- Holds the lower bearing of a turbo pump's 27,000 rpm spindle and leads the returning oil through it.
- Heights are from a step in the housing: the bore is 70 mm above it and 89 mm below.
- Bearing: 28 mm outside, from height 5 to 13. It floats in a 28 x 2 mm O-ring, which damps the rotor.
- A wave spring under the bearing pushes it up with 120 N. Through the shaft it must preload the upper bearing too. A plate closes the part from below and backs the spring. It is open in the middle, 22 mm wide, for the shaft and the oil, and has three 6 mm gas holes on a 56 mm circle, at 30°, 150° and 270°.
- Three M4 screws on an 80 mm circle, at 30°, 150° and 270°, hold plate and part. They go up into threads in the datum face.
- The shaft is 16 mm thick above the bearing.
- Two 5 mm oil bores end in the datum face at radius 40, at 0° and 180°, and must be shut there. Feeds above them pour the oil from the 70 mm bore at height 24.
- The motor winding begins at height 29.
- Gas must pass between the motor's room and the oil cup below.
- Fore-vacuum, mineral oil. 120 a year.

All the returning oil has to pass the bearing, so the top of the carrier is a dish. It falls 5 mm from a diameter of 66 to 21 mm, which leaves 2.5 mm round the shaft for the oil to drop through. The 88 mm flange covers the ends of the two oil bores.

The bearing's seat is 28.2 mm, so the ring can move 0.1 mm each way on its O-ring. The groove leaves 1.65 mm for the 2 mm cord, a squeeze of about 18%.

A lip above the bearing starts at height 13.6, 0.6 mm clear of the ring. If they touched, the lip would take the spring's force and the upper bearing would lose its preload.

Three 6 mm holes let gas through. They open about 3 mm above the dish's lowest edge and lie away from the feeds, so they carry oil only if the dish overfills.

The carrier is turned from 6061, with a 69.95 mm spigot to centre it, and the holes are then drilled.

CAD program (build123d, mm):

```python
"""Bearing carrier. The lower bearing floats in it between the wave spring and a lip. Its flange shuts the oil returns, and its dish leads all their oil into the bearing."""

import math
from collections import namedtuple
from build123d import *

Screw = namedtuple("Screw", "size length")
Ring = namedtuple("Ring", "bore cord")
Bearing = namedtuple("Bearing", "name bore outside width")
Tube = namedtuple("Tube", "outside bore length")


def polar(radius, angle):
    return radius * math.cos(math.radians(angle)), radius * math.sin(math.radians(angle))


def circle(diameter, count, start=0):
    return [polar(diameter / 2, start + 360 * k / count) for k in range(count)]


CLEAR = {3: 3.4, 4: 4.5, 5: 5.5, 6: 6.6, 8: 9, 10: 11, 12: 13.5}
RUN = 0.05
SLIP = 0.1
GROOVE_WIDTH = 1.35
CENTRE = [(0, 0)]
SPINDLE_FLANGE_T, JACKET = 5, Tube(170, 110, 76)
JACKET_Z = -SPINDLE_FLANGE_T - JACKET.length
LOWER_BEARING = Bearing("6001", 12, 28, 8)
LOWER_BEARING_Z = -76
LOWER_DAMPER = Ring(LOWER_BEARING.outside, 2)
DAMPER_DEPTH = 1.65
LOWER_DAMPER_Z = LOWER_BEARING_Z + LOWER_BEARING.width / 2
LOWER_FLOAT = 0.6
CARRIER_D = 88
CARRIER_T = 5
CARRIER_SPIGOT = 20
CARRIER_DRAINS = circle(56, 3, 30)
DRAIN_D = 6
CARRIER_HOLES, CARRIER_SCREW, OIL_DISH = circle(80, 3, 30), Screw(4, 16), Tube(66, 21, 5)
STATOR = Tube(70, 34, 40)


def turn(profile, mode=Mode.ADD, on=Plane.XY):
    """Revolves (radius, height) or (radius, height, corner radius) points about the plane's normal."""
    revolve(outline(profile, Plane(on.origin, on.x_dir, -on.y_dir)), Axis(on.origin, on.z_dir), mode=mode)


def outline(points, on=Plane.XY):
    with BuildSketch(on) as sketch:
        with BuildLine():
            Polyline(*[point[:2] for point in points], close=True)
        make_face()
        for x, y, radius in (point for point in points if len(point) == 3):
            fillet(sketch.vertices().sort_by_distance((x, y, 0))[0], radius)
    return sketch.sketch


def disc(d, z0, z1, at=CENTRE, on=Plane.XY, bore=0, mode=Mode.ADD):
    with BuildSketch(on.offset(z0)) as sketch:
        with Locations(*at):
            Circle(d / 2)
            if bore:
                Circle(bore / 2, mode=Mode.SUBTRACT)
    extrude(sketch.sketch, z1 - z0, dir=on.z_dir, mode=mode)


def drill(d, z0, z1, at=CENTRE, on=Plane.XY, bore=0):
    disc(d, z0, z1, at, on, bore, Mode.SUBTRACT)


def groove_width(ring):
    return round(GROOVE_WIDTH * ring.cord, 1)


def damper_groove(ring, z):
    """A turbo bearing floats in an O-ring, so that the rotor passes its critical speed early in the run-up."""
    drill(ring.bore + 2 * DAMPER_DEPTH, z - groove_width(ring) / 2, z + groove_width(ring) / 2)


spigot, seat, lip = (STATOR.outside - RUN) / 2, LOWER_BEARING.outside / 2 + SLIP, LOWER_BEARING_Z + LOWER_BEARING.width + LOWER_FLOAT - JACKET_Z
with BuildPart() as piece:
    turn([(seat, -CARRIER_T), (CARRIER_D / 2, -CARRIER_T), (CARRIER_D / 2, 0), (spigot, 0), (spigot, CARRIER_SPIGOT - 0.5), (spigot - 0.5, CARRIER_SPIGOT),
          (OIL_DISH.outside / 2, CARRIER_SPIGOT), (OIL_DISH.bore / 2, CARRIER_SPIGOT - OIL_DISH.length), (OIL_DISH.bore / 2, lip), (seat, lip)])
    damper_groove(LOWER_DAMPER, LOWER_DAMPER_Z - JACKET_Z)
    drill(DRAIN_D, -CARRIER_T, CARRIER_SPIGOT, CARRIER_DRAINS)  # breathers and overflow, high in the dish and aside from the feeds
    drill(CLEAR[CARRIER_SCREW.size], -CARRIER_T, 0, CARRIER_HOLES)

result = piece.part
```
